- Carries the two charging contacts on the back of a mobile robot and insulates them from its metal skin.
- Origin: midway between the contacts, on the outer face of the panel.
- Contacts: brass, 28 apart on a level line. Heads are 14 across; M4 stems are 16 long, and each takes two nuts and a ring terminal behind, 7.2 together.
- Panel: aluminium, 1.5 thick, 61.6 wide, with a 16 mm hole behind each contact and two 3.4 mm holes at 9 above and below the origin, for M3 screws from inside.
- Up to 42 V and 3 A. The dock's springs press the contacts toward the panel.
- Dew and drips; 20 robots a year.

The part must insulate in the wet and stay stiff under the springs. Acetal does both and takes up little water. The shape is a plain plate, so it is laser cut from 8 mm sheet, then drilled and tapped in a jig.

The stem sets the thickness: 16 mm less 8 mm of block leaves 8 mm for the nuts and terminal, which need 7.2 mm. The nuts bear on the block inside the panel's 16 mm holes, about 4 mm clear of the metal.

At 48 × 30 mm the block stands at least 3 mm past the contact heads. With its 8 mm side that makes 11 mm of surface between a head and the panel, and over 9 mm to the fixing screws' tips, ample for 42 V with dew on it. Two M3 threads between the contacts take the screws from inside, so no screw head shows beside live metal.

The part in CadQuery (millimetres):

```python
"""Dock block."""

import cadquery as cq

CLEAR = {2.5: 2.9, 3: 3.4, 4: 4.5, 5: 5.5, 6: 6.6}
DOCK_W, DOCK_H, DOCK_T, CONTACTS, DOCK_SCREWS = 48, 30, 8, [(-14, 0), (14, 0)], [(0, -9), (0, 9)]

result = (
    cq.Workplane("XY")
    .box(DOCK_W, DOCK_H, DOCK_T, centered=(True, True, False))
    .edges("|Z")
    .fillet(4)
    .cut(cq.Workplane("XY").pushPoints(CONTACTS).circle(CLEAR[4] / 2).extrude(DOCK_T))
    .cut(cq.Workplane("XY").pushPoints(DOCK_SCREWS).circle(1.5).extrude(DOCK_T))
)
```
